An adjusting screw, turned by hand, runs in two aluminium plates. Three identical bearings carry it: one in the first plate, and one from each face of the second, which also holds the screw endwise.

1. Screw journal: 9.94 mm, stainless steel.
2. Plate holes: 14.00 mm, through 19 mm of plate. The two bearings in the second plate share one hole.
3. At the second plate, the screw's 16 mm collar stands 2.1 mm off one face and the handwheel's 30 mm hub 2.2 mm off the other. The bearings fill these gaps but for 0.1 and 0.2 mm of play.
4. The first plate has a recess 19 mm wide and 2 mm deep, and nothing may stand out of it.
5. Thrust: up to 1,000 N against the hub's side, with the screw at rest.

Yearly need: 900.

Slow turning by hand under a high standing thrust suits a plain flanged bush. It is turned from free-cutting brass, which runs well on stainless steel and is quick to machine at 900 a year.

The flange is 2 mm thick, which leaves the stated play at collar and hub and sits flush in the first plate's recess. At 18 mm across it gives the hub 176 mm², so 1,000 N presses with 5.7 MPa.

The body is 8 mm long, so two fit in a 19 mm hole with 3 mm between them. It is 14.04 mm outside for a press fit, with a 0.5 mm lead-in at the end that enters first. The bore is 10 mm. Even if the whole 0.04 mm of interference closes it, 0.02 mm of running clearance is left on the journal.

The model, in OpenSCAD:

```openscad
// Screw bush.

$fn = 96;

JOURNAL = 10;
BUSH_D = 14;
BUSH_L = 8;
BUSH_FLANGE = [18, 2];

bore = JOURNAL;
d = BUSH_D + 0.04;
length = BUSH_L;
flange = BUSH_FLANGE;

// Revolves an outline of [diameter, z] about Z.
module turn(outline) {
    rotate_extrude()
        polygon([for (p = outline) [p[0] / 2, p[1]]]);
}

turn([
    [bore, -flange[1]],
    [flange[0], -flange[1]],
    [flange[0], 0],
    [d, 0],
    [d, length - 0.5],
    [d - 1, length],
    [bore, length]
]);
```
